Two a figure and 200 a year: rear covers for a robot's upper arm, which twists at up to 120°/s and carries its covers along. The cover has to hold on a plain aluminium tube, 38 in diameter and 104 long, without a screw in the metal. Down from the tube's top face, the shoulder's armour ends 1 above and doesn't turn with this piece, and the elbow drive, 46 in diameter, is centred at 140; the front cover meets this one in the plane through the tube's axis, and its screws come through 27 to each side at 14 down. The elbow drive's cable, 4 in diameter, runs down inside this cover, about 26 to 30 behind the tube's axis.

The tube may not be drilled, so the front and back covers clamp it between them. This one is a PA12 half shell with a 2.5 wall, printed in nylon powder and painted.

Two ribs, 6 thick, at 14 and 56 down are bored to the tube's 38. The upper one lies at the screws' height, so the clamping force goes straight into it; the lower one keeps the shell in line. Both end 23 behind the tube's axis, which leaves the cable a way between them and the shell; it is threaded through before the cover goes on. The two screw posts stop 0.6 short of the seam, so the ribs are tight on the tube before the posts can meet. Their pilot holes of 2.3 take self-tapping screws, and the heads stay in the front cover.

The shell runs from 1 to 112 down. That leaves 2 to the shoulder's armour, which stands still while the arm twists, and ends above the elbow drive. Its edges stop 1.2 short of the seam as a shadow line. A strip sunk 1 deep runs down each side, and there are two small holes in one flank.

CAD program (build123d, mm):

```python
"""Upper arm back."""

import math
from bisect import bisect
from functools import cache
from itertools import accumulate
from build123d import *
from build123d import SkipClean

ADD = Mode.ADD
CUT = Mode.SUBTRACT
LEFT = (1, 0, 0)
FRONT = (0, -1, 0)
BACK = (0, 1, 0)
UP = (0, 0, 1)
ALONG = {"x": LEFT, "y": BACK, "z": UP}
FAR = 2000
CLEAR = {2: 2.4, 2.5: 2.9, 3: 3.4, 4: 4.5, 5: 5.5, 6: 6.6, 8: 9}
WALL = 2.5
POST_D = 9
POST_FLOOR = 2.5
HEAD_BORE = 6.2
PILOT = 2.3
SEAM = 1.2
CLAMP_DRAW = 0.6  # a limb shell's screw posts stop short of each other, so that its ribs squeeze the limb
LINE_DEPTH = 1
ARM_TUBE_D = 38
ARM_TUBE_L = 104
UPPER_ARM = [(-112, -33, 33, -33, 33, 3.3), (-98, -33, 33, -33, 34, 3.2), (-70, -33, 33, -34, 36, 2.5), (-40, -35, 35, -37, 38, 2.3), (-1, -37, 37, -39, 39, 2.3)]
HERE = Location()


def spot(x, y, z, way=UP, across=None):
    """A place whose z axis points along way."""
    return Plane((x, y, z), across or (BACK if abs(way[0]) > 0.9 else LEFT), way).location


def lift(z):
    return Pos(0, 0, z)


def each(places):
    return places if isinstance(places, list) else [places]


def block(x0, x1, y0, y1, z0, z1, mode=ADD, at=HERE):
    with Locations(*(p * Pos((x0 + x1) / 2, (y0 + y1) / 2, (z0 + z1) / 2) for p in each(at))):
        Box(abs(x1 - x0), abs(y1 - y0), abs(z1 - z0), mode=mode)


def boss(d, z0, z1, at=HERE, mode=ADD):
    with Locations(*(p * lift((z0 + z1) / 2) for p in each(at))):
        Cylinder(d / 2, abs(z1 - z0), mode=mode)


def bore(d, z0, z1, at=HERE):
    boss(d, z0, z1, at, CUT)


def plane_of(axis, level):
    """The sketch plane across an axis: (y, z), (x, z) or (x, y)."""
    return {"x": Plane.YZ.offset(level), "y": Plane.XZ.offset(-level), "z": Plane.XY.offset(level)}[axis]


def pad(axis, a, b, outline, mode=ADD, r=0):
    """An outline, with corners of radius r, extruded from a to b."""
    with BuildSketch(plane_of(axis, a)) as sketch:
        area = sum(p[0] * q[1] - p[1] * q[0] for p, q in zip(outline, outline[1:] + outline[:1]))
        Polygon(*(outline if area > 0 else outline[::-1]), align=None)
        if r:
            fillet(sketch.vertices(), r)
    extrude(sketch.sketch, b - a, dir=ALONG[axis], mode=mode)


def oblong(u0, u1, v0, v1):
    return [(u0, v0), (u1, v0), (u1, v1), (u0, v1)]


def lug(axis, a, b, centre, r, corners, mode=ADD):
    """A round end, and its tangents to a row of corners that runs anticlockwise, extruded from a to b."""
    touch = []
    for (u, v), turn in ((corners[0], -1), (corners[-1], 1)):
        du, dv = u - centre[0], v - centre[1]
        angle = math.atan2(dv, du) + turn * math.acos(r / math.hypot(du, dv))
        touch.append((centre[0] + r * math.cos(angle), centre[1] + r * math.sin(angle)))
    with BuildSketch(plane_of(axis, a)) as sketch:
        with BuildLine():
            sides = Polyline(touch[0], *corners, touch[1])
            TangentArc(touch[1], touch[0], tangent=sides % 1)
        make_face()
    extrude(sketch.sketch, b - a, dir=ALONG[axis], mode=mode)


def screw_seats(at, reach=150):
    bore(CLEAR[3], -1, POST_FLOOR, at)
    bore(HEAD_BORE, POST_FLOOR, reach, at)


def pilots(at, d=PILOT, depth=8):
    bore(d, -depth, 0.5, at)


def even(rows, step):
    """Rows at even steps, on curves that pass through the given ones and never overshoot them."""
    flat = [(*r[:5], *(r[5] if isinstance(r[5], tuple) else (r[5], r[5]))) for r in rows]
    gaps = [math.hypot(b[0] - a[0], max(abs(v - u) for u, v in zip(a[1:5], b[1:5]))) for a, b in zip(flat, flat[1:])]
    rates = [[(v - u) / h for u, v in zip(a, b)] for a, b, h in zip(flat, flat[1:], gaps)]
    slopes = [rates[0], *([2 * p * q / (p + q) if p * q > 0 else 0 for p, q in zip(a, b)] for a, b in zip(rates, rates[1:])), rates[-1]]
    run, out = [0, *accumulate(gaps)], []
    count = max(round(run[-1] / step), 4)
    for i in range(count + 1):
        k = min(bisect(run, i * run[-1] / count) - 1, len(gaps) - 1)
        t, h = (i * run[-1] / count - run[k]) / gaps[k], gaps[k]
        out.append([(1 + 2 * t) * (1 - t) ** 2 * a + t * (1 - t) ** 2 * h * p + t * t * (3 - 2 * t) * b + t * t * (t - 1) * h * q
                    for a, b, p, q in zip(flat[k], flat[k + 1], slopes[k], slopes[k + 1])])
    return out


def girth(row, count, form, crowd, ripple):
    """Points round one row, from the middle of the back; crowd draws them toward the front."""
    z, x0, x1, y0, y1, front, back = row
    points = []
    for k in range(count):
        t = 2 * math.pi * k / count
        t += crowd * math.sin(t)
        u, v = -math.sin(t), math.cos(t)
        n = back if v > 0 else front
        r = (abs(u) ** n + abs(v) ** n) ** (-1 / n) * (1 + ripple * (-1) ** k * (1 + 0.6 * math.sin(7 * t)))
        x, y = (x0 + x1 + (x1 - x0) * r * u) / 2, (y0 + y1 + (y1 - y0) * r * v) / 2
        rise = sum(h * math.exp(-((x - a) / w) ** 2 - ((z - c) / tall) ** 2) for a, c, w, tall, h in form)
        points.append(Vector(x, y - rise * min(max(-2 * v, 0), 1), z))
    return points


def body(rows, wall=0, ends=(-1, -1), form=(), step=22, count=20, crowd=0, ripple=0, bend=0):
    """A smooth solid through rows. With a wall, the room inside it; ends: how far that stops short of the bottom and the top; bend turns what lies below z = 0 about x."""
    rings = [girth(row, count, form, crowd, ripple) for row in even(rows, step)]
    if wall:
        inner = []
        for j, ring in enumerate(rings):
            below, above = rings[max(j - 1, 0)], rings[min(j + 1, len(rings) - 1)]
            shift = ends[0] if j == 0 else -ends[1] if j == len(rings) - 1 else 0
            inner.append([])
            for k, p in enumerate(ring):
                out = (ring[(k + 1) % count] - ring[k - 1]).cross(Vector(UP)).normalized()
                slope = (above[k] - below[k]).dot(out) / (above[k].Z - below[k].Z)
                inner[-1].append(p + out * (slope * shift - wall * min(math.hypot(1, slope), 2.6)) + Vector(0, 0, shift))
        rings = inner
    if bend:
        rings = [[p.rotate(Axis.X, bend * min(max(0.5 - p.Z / 32, 0), 1)) for p in ring] for ring in rings]
    return Solid.make_loft([Wire([Edge.make_spline(ring, periodic=True, parameters=list(range(count + 1)))]) for ring in rings])


def sunken(floor, axis, a, b, outline, r=0):
    """What a panel line or a sunk panel takes out of a shell: its outline, down to a smaller body."""
    with BuildPart() as cutter:
        pad(axis, a, b, outline, r=r)
        add(floor, mode=CUT)
    return cutter.part


RIB_T = 6
ARM_RIBS = (-14, -56)
ARM_STRIP = 12
UPPER_ARM_FIXES = [spot(x, 0, ARM_RIBS[0], FRONT) for x in (-27, 27)]


@cache
def upper_arm_shell():
    with BuildPart() as room:
        add(body(UPPER_ARM, WALL))
        for z in ARM_RIBS:
            block(-50, 50, -50, 23, z - RIB_T / 2, z + RIB_T / 2, CUT)
        bore(POST_D, -12, 60, UPPER_ARM_FIXES)
    with BuildPart() as shell:
        add(body(UPPER_ARM))
        add(sunken(body(UPPER_ARM, LINE_DEPTH), "x", -50, 50, oblong(-ARM_STRIP, ARM_STRIP, -106, 10), r=4), mode=CUT)
        add(room.part, mode=CUT)
        bore(ARM_TUBE_D, -ARM_TUBE_L, 0)
        lug("y", -60, -5, (0, -88), 21.5, [(-30, -120), (30, -120)], CUT)  # the arch that the forearm folds into: in the front cover only
        pad("x", -50, 50, [(-32, -85), (-15, -113), (-32, -113)], CUT)  # the arch's feet, also in the front cover, stand clear of the forearm's armour up to the elbow's stop
        bore(3, 0, 20, [spot(25, 8, z, LEFT) for z in (-26, -100)])  # small holes in the flank at +x, which faces outward on the left arm and inward on the right
    return shell.part


shell = upper_arm_shell()
y = 0
sign = 1
fixes = UPPER_ARM_FIXES

with BuildPart() as half, SkipClean():
    add(shell)
    block(-FAR, FAR, y + sign * SEAM, y - sign * FAR, -FAR, FAR, CUT)
    if Plane(fixes[0]).z_dir.Y * sign > 0:
        boss(POST_D - 2, 0, SEAM + 0.5, fixes)
        screw_seats(fixes)
    else:
        boss(POST_D - 2, -SEAM - 0.5, -CLAMP_DRAW, fixes)
        pilots(fixes)

result = half.part
```
